This plate is the foot of a welded pedestal that carries a welding robot. It spreads the load of four legs to the floor anchors.

Measured from the plate's centre:
- Four legs of 100 mm square tube stand on it, centred at x ±200 and y ±200 mm, and are welded all round.
- Four M20 anchors come up at x ±300 and y ±300 mm.
- When the arm is braked hard, two neighbouring anchors each hold down 5.3 kN.
- It must stay inside an 800 mm square and lie flat on a concrete floor.
- It sees spatter and wet cleaning.
- 1,500 a year.

A flat plate with a few openings is laser work, and S235 welds readily to the legs. I make it 680 mm square, which leaves 29 mm of steel outside each 22 mm anchor hole.

The anchor pulls 71 mm out from the corner of its leg, so the plate's corner bends with 5.3 kN × 71 mm = 376 N m. Across that corner the plate is 255 mm wide. At 20 mm thick its section modulus is 17,000 mm³, and the stress is 22 MPa. That is far below yield; the thickness is there for stiffness.

The middle carries nothing, so I cut out a 260 mm square with 20 mm corners. That saves over 10 kg and still leaves 20 mm beside each leg for the inner weld. The plate is painted with the finished pedestal.

The model, in build123d:

```python
"""Floor plate."""

import math
from collections import namedtuple
from build123d import *

STOCK = 3
EDGE = 0.5
PITCH = {3: 0.5, 4: 0.7, 5: 0.8, 6: 1, 8: 1.25, 10: 1.5, 12: 1.75, 16: 2}
DRILL_POINT = 140
PLANES = {"X": Plane.YZ, "Y": Plane.XZ, "Z": Plane.XY}
Bore = namedtuple("Bore", "way level points d depth cored stock fit", defaults=(0, 0, False))
Pad = namedtuple("Pad", "way level points size stock", defaults=(STOCK,))
Drilled = namedtuple("Drilled", "way level points d depth reamed tip", defaults=(False, DRILL_POINT))
Tapped = namedtuple("Tapped", "way level points d depth pitch", defaults=(0,))
LeadIn = namedtuple("LeadIn", "way level points d")  # the cone that eases an O-ring into its bore
Keyseat = namedtuple("Keyseat", "way level points width length depth turn", defaults=(90,))
PAD_CORNER = 10
LEAD_L, LEAD_ANGLE = 2, 30


def unit(way):
    return Vector(*((way[-1] == axis) * (-1 if way[0] == "-" else 1) for axis in "XYZ"))


def point(axis, level, at=(0, 0)):
    k = "XYZ".index(axis[-1])
    return Vector(*at[:k], level, *at[k:])


def spot(way, level, at=(0, 0), turn=0):
    """A place on a face, with z out of it."""
    return Plane(point(way, level, at), PLANES[way[1]].x_dir, unit(way)).location * Rot(0, 0, turn)


def spots(feature, lift=0):
    return [spot(feature.way, feature.level, at) * Pos(0, 0, lift) for at in feature.points]


def grid(us, vs):
    return [(u, v) for u in us for v in vs]


def rect(u0, u1, v0, v1, r):
    return [(u0, v0, r), (u1, v0, r), (u1, v1, r), (u0, v1, r)]


def outline(corners, inset=0):
    """A polygon of (u, v, corner radius), moved inward by inset."""
    if sum(a[0] * b[1] - a[1] * b[0] for a, b in zip(corners, corners[1:] + corners[:1])) < 0:
        corners = corners[::-1]
    moved = []
    for a, b, c in zip(corners[-1:] + corners, corners, corners[1:] + corners[:1]):
        come, go = (Vector(*b[:2]) - Vector(*a[:2])).normalized(), (Vector(*c[:2]) - Vector(*b[:2])).normalized()
        inward = Vector(0, 0, 1).cross(come + go) / (1 + come.dot(go))
        moved.append((Vector(*b[:2]) + inward * inset, b[2] and max(b[2] - inset * math.copysign(1, come.cross(go).Z), 1)))
    with BuildSketch() as sketch:
        Polygon(*[(p.X, p.Y) for p, _ in moved], align=None)
        for p, radius in moved:
            if radius:
                fillet(sketch.vertices().sort_by_distance(p)[0], radius)
    return sketch.face()


def revolved(outside, inside=()):
    """A solid about z from lines of (diameter, z)."""
    inside = inside or [(0, outside[0][1]), (0, outside[-1][1])]
    with BuildPart() as part:
        with BuildSketch(Plane.XZ):
            Polygon(*[(d / 2, z) for d, z in dict.fromkeys([*outside, *inside[::-1]])], align=None)
        revolve()
    return part.solid()


def drill_tip(d, angle=DRILL_POINT):
    return d / 2 / math.tan(math.radians(angle / 2))


def pilot(hole):
    """Diameter and full depth of the drill that starts a hole."""
    if isinstance(hole, Tapped):
        pitch = hole.pitch or PITCH[hole.d]
        return round(hole.d - pitch + 0.01, 1), hole.depth + 2.5 * pitch
    return (hole.d - 0.2, hole.depth + (1 if hole.tip == DRILL_POINT else 0.5)) if hole.reamed else (hole.d, hole.depth)


def cutter(feature):
    """What one feature takes away, with its face at z = 0: a hole below it, stock above it."""
    if isinstance(feature, Bore):
        mouth = feature.d + 2 * EDGE * feature.fit
        lead = [(feature.d, -EDGE), (mouth, 0)] if feature.fit else []
        return revolved([(feature.d, -feature.depth), *lead, (mouth, feature.stock)])
    if isinstance(feature, LeadIn):
        return revolved([(feature.d, -LEAD_L), (feature.d + 2 * LEAD_L * math.tan(math.radians(LEAD_ANGLE)), 0)])
    if isinstance(feature, (Drilled, Tapped)):
        d, depth = pilot(feature)
        return revolved([(0, -depth - drill_tip(d, getattr(feature, "tip", DRILL_POINT))), (d, -depth), (d, -feature.depth), (feature.d, -feature.depth), (feature.d, 0)])
    with BuildPart() as part:
        with BuildSketch():
            if isinstance(feature, Pad):
                RectangleRounded(*feature.size, PAD_CORNER)
            else:
                SlotOverall(feature.length, feature.width, rotation=feature.turn)
        extrude(amount=feature.stock if isinstance(feature, Pad) else -feature.depth)
    return part.solid()


def machine(features):
    """Cuts faces, seats and holes out of the part that is being built."""
    for kinds in ((Pad, Bore), (LeadIn, Drilled, Tapped, Keyseat)):
        if tools := [place * tool for feature in features if isinstance(feature, kinds) for tool in [cutter(feature)] for place in spots(feature)]:
            add(tools, mode=Mode.SUBTRACT)


Flat = namedtuple("Flat", "thickness rim holes windows cuts", defaults=((), (), ()))


def flat_face(sizes):
    with BuildSketch() as sketch:
        if isinstance(sizes.rim, list):
            add(outline(sizes.rim))
        else:
            Circle(sizes.rim / 2)
        for d, points in sizes.holes:
            with Locations(*points):
                Circle(d / 2, mode=Mode.SUBTRACT)
        for window in sizes.windows:
            add(outline(window), mode=Mode.SUBTRACT)
    return sketch.face()


FLOOR_T = 20
ANCHOR_PITCH = 600
FLOOR_PLATE = Flat(FLOOR_T, rect(-340, 340, -340, 340, 15), [(22, grid(*[(-ANCHOR_PITCH / 2, ANCHOR_PITCH / 2)] * 2))], [rect(-130, 130, -130, 130, 20)])
sizes = FLOOR_PLATE

with BuildPart() as part:
    extrude(flat_face(sizes), sizes.thickness, dir=(0, 0, 1))
    machine(sizes.cuts)

result = part.part
```
